- Closes the far end of a syringe pump, steadies its screw and rods, and carries the syringe's holder.
- Datum: the block's front face, the pump's centreline and its underside.
- Screw tail: 8 mm, at height 25, ending 7 mm past the front face; it runs in a 688 bearing (8 x 16 x 5).
- Guide rods: 8 mm, at ±17.5 and height 25, ending 26 mm past the face.
- Bushes on the rods, 12 mm across, run up to 18 mm past the face at the end of the stroke.
- Below: a bed plate 4 mm thick, which may be drilled.
- On top, at height 50: the syringe holder, 64 mm wide, with M4 threads at ±14, 33 mm behind the face.
- Load: 150 N rearward from the syringe, at height 75.5.
- Air to 45 °C, solvent vapour.
- 200 a year.

Bearing, rods and syringe holder have to stay in line, so one block of 6061 holds all three. It is milled in three set-ups and anodised black, 64 mm wide and 42 mm long.

The front face has the bearing seat, 5 mm deep and 0.015 mm tight, with a 13 mm relief behind it for the screw's tail. Around each rod a 12.5 mm pocket, 19 mm deep, lets the bushes run in. That keeps the full stroke without a longer pump. Behind the pockets the rods sit in 8.03 mm bores.

The syringe tips the block about its rear lower edge with 150 × 71.5 = 10,700 N mm. Two M4 screws from below, 21 mm ahead of that edge, hold it with about 255 N each. The holder's screws also come from below, in 8 mm bores 38 mm deep, which start 2 mm behind the ends of the rod bores.

The model, in CadQuery:

```python
"""End block."""

import cadquery as cq

BOTH = (-1, 1)
PITCH = {3: 0.5, 4: 0.7, 5: 0.8, 6: 1, 8: 1.25}  # ISO metric coarse
CLEAR = {3: 3.4, 4: 4.5, 5: 5.5, 6: 6.6, 8: 9}  # ISO 273 medium
COUNTERBORE = {3: 6, 4: 8, 5: 10, 6: 11}
BEARING_PRESS = 0.015
PUMP_W = 64
PUMP_L = 235
PUMP_H = 50
PUMP_EDGE = 2
COVER_L = 40
END_Y = 193
BED_END = 4
SCREW_Z = 25
ROD_X = 17.5
ROD_D = 8
ROD_L, BUSH_POCKET = 179, 19
BED_SCREWS = [(a * 24, y) for a in BOTH for y in (COVER_L + 4.5, 214)]
TAIL_D, TAIL_W = 16, 5  # bearing 688
BUSH_D = 12
VEE_SCREW_X, VEE_SCREW_Y, VEE_SCREW_Z = 14, 226, 42

front = cq.Workplane("XZ", origin=(0, 0, SCREW_Z))
bottom = cq.Workplane(cq.Plane(origin=(0, 0, BED_END), xDir=(-1, 0, 0), normal=(0, 0, -1)))


def tapped(body, size, depth, plane, points):
    """Blind threads, with the tap drill three pitches deeper."""
    return (
        body.copyWorkplane(plane)
        .pushPoints(points)
        .cboreHole(size - PITCH[size], size, depth, depth + 3 * PITCH[size])
    )


# square, with the top edges broken
end = (
    cq.Workplane("XY", origin=(0, 0, BED_END))
    .box(PUMP_W, PUMP_L - END_Y, PUMP_H - BED_END, centered=(True, False, False))
    .edges("|Y and >Z")
    .chamfer(PUMP_EDGE)
)
end = (
    end.copyWorkplane(front)
    .pushPoints([(0, 0)])
    .cboreHole(13, TAIL_D - BEARING_PRESS, TAIL_W, TAIL_W + 4)  # 688 seat, N7
)
end = (
    end.copyWorkplane(front)
    .pushPoints([(a * ROD_X, 0) for a in BOTH])
    .cboreHole(ROD_D + 0.03, BUSH_D + 0.5, BUSH_POCKET, COVER_L + ROD_L + 1 - END_Y)  # the bushes run in here
)
end = tapped(end, 4, 9.5, bottom, [(x, y - END_Y) for x, y in BED_SCREWS if y > END_Y])
end = (
    end.copyWorkplane(bottom)
    .pushPoints([(a * VEE_SCREW_X, VEE_SCREW_Y - END_Y) for a in BOTH])
    .cboreHole(CLEAR[4], COUNTERBORE[4], VEE_SCREW_Z - BED_END, PUMP_H)
)

result = end
```
